- Job: upright wall between two horizontal chassis plates of a mobile robot, 153 mm apart. It closes off the inside and carries the upper plate. Datum: platform centre, on the lower plate.
- The skirts outside end at x = ±362.5 and y = ±467.5.
- Drive wheels inside reach x = ±355.
- Safety scanners, Ø82, stand at (388, 500) and (−388, −500) and need 270° of free view.
- Panel cables cross the front end (−y) at x −125 to 113, 84 to 123 mm up, and the rear end at x ±143, 98 to 109 mm up. The thickest are the charging cables at the rear, Ø9.
- For service a Ø200 wheel, centred on y = 0, hangs with its top 47 mm above the lower plate and must come out sideways. A cover closes that way again, with M4 screws at y = ±118, 16 and 38 mm up.
- Load: up to 4.4 kN on each side wall.
- 50 robots a year.

A closed ring can't come off a press brake, so the wall is two identical pieces, one turned half round: 100 a year. Each covers one end, one side and one cut corner, in 3 mm S235, laser cut, bent and welded to both plates.

The outer faces stand at 362 and 467 mm. That leaves 4 mm between the wheel and the inner face, and 0.5 mm to the skirts. A square corner would come within 1 mm of a scanner's dome, so the corner there is cut off at 45° by 90 mm, which leaves about 64 mm.

The cables get a 300 x 68 mm window with 12 mm corner radii. At the rear the charging cables pass 2.5 mm from its side, and on a moving robot a bare laser-cut edge there could chafe them through. So slotted nylon edge trim for 3 mm sheet lines the window all round. It is at most 2 mm thick over the edge, which leaves the cables 0.5 mm, and if they do touch, they touch nylon. A bulkhead 3 mm behind the wall has the same window, and its designer is asked for the same trim, for 6 mm plate. Each trim is at most 1.2 mm thick at the sides, so that both fit into the 3 mm between and leave 0.6 mm for paint and play. While the wall is welded, a 3 mm strip between it and the bulkhead, beside the window, keeps that gap. Both trims go on after painting, before the robot is wired. Outside, the skirts' edge lies 16 mm below the window, clear of the trim. The wheel gets a notch in the lower edge, 210 mm long and 50 high, 3 mm over the hanging wheel. Four Ø5.4 holes beside it take clinch nuts, since nobody can hold a nut behind the finished wall.

The part in CadQuery (millimetres):

```python
"""Core wall."""

import math
import cadquery as cq

CLINCH_HOLE = {4: 5.4, 5: 6.4}
TOP_Z = 287
CORE_X, CORE_Y, CORE_CUT, CORE_T = 362, 467, 90, 3
COVER_GAP = 1  # the wheel opening's cover starts that far above the lower plate
MID_T = 10
MID_Z = 124
CABLE_Z = 240
WINDOW = (300, 68, 12)
HATCH_L, HATCH_H, HATCH_R = 210, 50, 10
HATCH_COVER, HATCH_HOLES, HATCH_M = (256, 52), (236, 22), 4
SEAM = 1


def core_line(by=0):
    """The outer face of one of the two pieces, seen from above; the corner with a scanner is cut off.

    With by, the line runs so far inside that face.
    """
    return [
        (CORE_CUT - CORE_X + SEAM, by - CORE_Y),
        (CORE_X - by, by - CORE_Y),
        (CORE_X - by, CORE_Y - CORE_CUT - by * math.tan(math.radians(22.5))),
        (CORE_X - CORE_CUT + SEAM - by / math.sqrt(2), CORE_Y - SEAM - by / math.sqrt(2)),
    ]


wall = (
    cq.Workplane("XY")
    .polyline(core_line() + core_line(CORE_T)[::-1])
    .close()
    .extrude(TOP_Z - MID_Z - MID_T)
)
wall = wall.edges("|Z").edges(">>X[-2]").fillet(CORE_T)
wall = wall.edges("|Z").edges(">X").fillet(2 * CORE_T)

# for the panel's harness; slotted nylon edge trim lines it after painting
window = (
    cq.Workplane("XY")
    .box(WINDOW[0], 4 * CORE_T, WINDOW[1])
    .edges("|Y")
    .fillet(WINDOW[2])
    .translate((0, -CORE_Y, CABLE_Z - MID_Z - MID_T))
)

# In the core wall's lower edge
hatch = (
    cq.Workplane("XY")
    .box(4 * CORE_T, HATCH_L, 2 * HATCH_H)
    .edges("|X")
    .fillet(HATCH_R)
    .translate((CORE_X, 0, 0))
)

hatch_holes = (
    cq.Workplane("YZ", origin=(CORE_X, 0, COVER_GAP + HATCH_COVER[1] / 2))
    .rarray(*HATCH_HOLES, 2, 2)
    .circle(CLINCH_HOLE[HATCH_M] / 2)
    .extrude(-CORE_T)
)

result = wall.cut(window).cut(hatch).cut(hatch_holes)
```
